On a mobile robot's flat steel deck, this part holds steel blanks upright, each 55 across, 92 long and 1.7 kg, where a robot hand sets them down up to 2 mm off centre. From the middle of the rack, x along the cart, the deck has eight M5 threads at x ±90 with y ±45 and ±215, and is free for 200 forward, 300 back and 240 to either side, less its front corners, which are rounded to 70; a guard plate on spacers stands 32 above, on the same screws, with 80 mm holes on a 90 mm grid, four along x and five across. Blanks are oily, the full load is 350 N, the cart brakes and crosses sills, and 100 are needed a year.

Each blank needs a shallow seat that places its foot, since the guard plate only catches one that leans. I cut a 376 x 456 plate from 6 mm aluminium by laser, mill the seats and anodise it black. Plain sheet with holes would be cheaper, but the blanks would then stand on the deck's paint.

Twenty seats follow the guard's 90 mm grid. Each is 55.5 across and 4 deep, with 0.25 of play a side. The upper 2 mm opens out to 59.5, so a blank set down 2 mm off centre slides in by itself. Under the seat 2 mm of metal is left, and the deck backs it, so the plate hardly bends under 350 N.

Eight 5.5 holes, clear of the seats, match the deck's threads. The corners are rounded to 50.

CAD program (CadQuery, mm):

```python
"""Rack base."""

import cadquery as cq

RACK = (376, 456)
RACK_CORNER = 50
RACK_BASE = 6
NEST_PITCH = (90, 90)
NEST_COUNT = (4, 5)
SEAT_DEPTH = 4
SEAT_LEAD = 2
BLANK = (55, 92)
CLEARANCE = {2: 2.4, 2.5: 2.9, 3: 3.4, 4: 4.5, 5: 5.5, 6: 6.6, 8: 9, 10: 11}


def rack_screws(body):
    for dy in (RACK[1] - 26, NEST_PITCH[1]):
        body = (
            body.faces(">Z").workplane(origin=(0, 0, 0))
            .rarray(2 * NEST_PITCH[0], dy, 2, 2)
            .hole(CLEARANCE[5])
        )
    return body


part = (
    cq.Workplane("XY")
    .box(*RACK, RACK_BASE, centered=(True, True, False))
    .edges("|Z").fillet(RACK_CORNER)
)
seats = (
    part.faces(">Z").workplane(origin=(0, 0, 0))
    .rarray(*NEST_PITCH, *NEST_COUNT)
    .hole(BLANK[0] + 0.5, SEAT_DEPTH)
    .faces(">Z").edges(cq.selectors.RadiusNthSelector(0)).chamfer(SEAT_LEAD)
)

result = rack_screws(seats)
```
